Each side module of a small carrier has two lower rails with a wheel drive between them. Pairs of this part join the rails and carry the drive's seat.

- The rails' backs face each other, 230 mm apart.
- Measured up from a rail's lower edge, its back is flat from 7 to 53 mm; beyond that it curves into the bends.
- The seat's supports rest on the part's top, 37 mm above the rail's lower edge.
- Load: in the worst case one part alone passes 1.9 kN from the outer rail to the inner one, as a cantilever 230 mm long.
- The rails are 3 mm thick.
- It lies low and open to mud. Four per machine, so 800 a year.

The flat of the rail starts at 7 mm and the seat rests at 37 mm, which leaves exactly 30 mm of height. A 30 × 30 mm box tube fills it, so its whole end stands on flat metal. Only the lower weld runs onto the bend: under a 3 mm bead the rail falls back by 0.7 mm, which the weld must fill.

The wall follows from the cantilever: 1,900 N × 230 mm = 437 N m. A 3 mm wall gives a section modulus of about 2,340 mm³, so the stress is 187 MPa. S355 carries that with room for the weld. It also matches the rails' thickness, so neither side of the joint burns through first.

The piece is sawn square to 230 mm and needs no holes, because everything that meets it is welded. A closed section also resists the twist when the two rails are loaded unevenly, which a flat bar or an angle would do poorly.

The model, in FreeCAD:

```python
"""Gearbox tie, along x and centred on the origin, which lies 22 above the rails' lower edges."""

import FreeCAD as App
import Part
from FreeCAD import Vector

INNER_Y, OUTER_Y = 440, 730
RAIL_W = 30
INNER_WEB, OUTER_WEB = INNER_Y + RAIL_W, OUTER_Y - RAIL_W
TIE_W = 30
TIE_WALL = 3


def rounded_bar(w, h, r, length):
    bar = Part.makeBox(length, w, h, Vector(-length / 2, -w / 2, -h / 2))
    return bar.makeFillet(r, [e for e in bar.Edges if abs(e.CenterOfMass.x) < 0.001])


def sawn_tube(w, h, wall, length):
    """Box section along x."""
    outside = rounded_bar(w, h, 2 * wall, length)
    inside = rounded_bar(w - 2 * wall, h - 2 * wall, wall, length)
    return outside.cut(inside)


result = sawn_tube(TIE_W, TIE_W, TIE_WALL, OUTER_WEB - INNER_WEB)
Part.show(result)
```
